400 of these are needed a year, two for each tooth key. They close the hollow ends of its pale cross handle and are the ornament seen end-on.

- The handle is acetal, which takes glue badly. Its end face is flat and 18 mm across.
- The hole in that face is 8.00 mm wide to a depth of 12 mm, then 7.8 mm wide to 19.5 mm. It is blind.
- The plug must stay in when the handle is gripped and twisted, and need not come out again.
- It may stand up to 2 mm out of the end face, as the key lies in a fitted case.
- It should match the handle's bone-like colour, with turned decoration in the style of about 1800. No animal material.
- Dry indoor use, bare hands.

With no glue to rely on, the plug holds by its fit. It is acetal like the handle, so the colours match, and is turned in one piece with its spigot.

The spigot is 8.08 mm in the 8.00 mm hole and 10 mm long. Its last 0.6 mm tapers to 7.6 mm, so it starts by hand before it is pressed. It stops 2 mm short of the step in the hole. Trapped air is squeezed to about half its volume, which pushes back with only some 5 N.

The flange is 17.4 mm across, so a border of 0.3 mm of the end face shows and small errors of centring don't overhang. It stands out 1.4 mm. The face has a central boss, a ring, a shallow dish and a raised rim; the rings are turned with a small pointed tool.

The model, in CadQuery:

```python
"""End plug."""

import cadquery as cq

PLUG_D, PLUG_T = 17.4, 1.4
PLUG_L, PLUG_GRIP = 10, 0.08  # a spigot that is pressed into the handle
SOCKET_D = 8


def plug_face(profile):
    """The plug's face as (radius, height): boss, ring, dish and rim."""
    return (
        profile.moveTo(0, PLUG_T)
        .radiusArc((2.2, PLUG_T - 0.6), (2.2**2 + 0.6**2) / (2 * 0.6))  # level at the axis
        .lineTo(2.7, PLUG_T - 0.15)
        .threePointArc((3.1, PLUG_T), (3.5, PLUG_T - 0.2))
        .radiusArc((4.3, PLUG_T - 0.55), -1.1)
        .radiusArc((7.7, PLUG_T - 0.1), -12)
        .threePointArc((8.3, PLUG_T - 0.1), (PLUG_D / 2, PLUG_T - 0.6))
    )


def spigot(d, length):
    """A shank that is pressed in, as (radius, height), from under its head to its tapered tip."""
    return [(d / 2, 0), (d / 2, 0.6 - length), (d / 2 - 0.25, -length), (0, -length)]


plug = (
    plug_face(cq.Workplane("XZ"))
    .polyline([(PLUG_D / 2, 0), *spigot(SOCKET_D + PLUG_GRIP, PLUG_L)], includeCurrent=True)
    .close()
    .revolve(360, (0, 0, 0), (0, 1, 0))
)

result = plug
```
